This is the running surface of a small free roller; 3,600 a year. Six such rollers, 60° apart, form one row of an omni wheel. A second row stands half a pitch on. Together they must roll like one smooth wheel of 152.4 mm.

Use the roller's axis and mid-length as datum. The axis lies 61.2 mm from the wheel's axle. The surface goes round a knurled aluminium core, 19 mm across and 44 mm long, and must never turn on it. The core's ends stay open for bearings. Holders stand 22.5 mm to either side of mid-length, and the wheel's body comes within 16.5 mm of the axis at mid-length and about 12.5 mm at the roller's ends.

A roller takes up to 550 N from the floor, on concrete, vinyl and tile. It should grip, run quietly and leave no marks.

To roll like one wheel, the outline must be an arc of 76.2 mm radius about the wheel's axle. That makes the tread 30 mm across in the middle and 23.5 mm at the ends. Its wall over the core falls from 5.5 to about 2.25 mm, before the ends are rounded.

Length matters for the handover between rows. After the 1 mm end rounding, the tread covers about 32° of the wheel. Two staggered rows of six need 30°, so the next roller lands before the last one leaves.

I choose TPU for grip and wear, injected straight round the core; 3,600 a year justifies the mould. The melt fills the knurl, which locks the tread against turning. The shape is widest at mid-length, so the mould parts there and both halves draw off along the axis.

CAD program (build123d, mm):

```python
"""Roller tread."""

import math
from build123d import *

WHEEL_D = 152.4
AXLE_Z = WHEEL_D / 2
ROLLER_D, ROLLER_L = 30, 44
ROLLER_CIRCLE = (WHEEL_D - ROLLER_D) / 2
CORE_D = 19

half = ROLLER_L / 2
end = math.sqrt(AXLE_Z**2 - half**2) - ROLLER_CIRCLE
with BuildPart() as tread:
    with BuildSketch(Plane.XZ) as section:
        with BuildLine():
            ThreePointArc((end, -half), (ROLLER_D / 2, 0), (end, half))
            Polyline((end, half), (CORE_D / 2, half), (CORE_D / 2, -half), (end, -half))
        make_face()
        fillet(section.vertices().group_by(Axis.X)[-1], 1)
    revolve(axis=Axis.Z)

result = tread.part
```
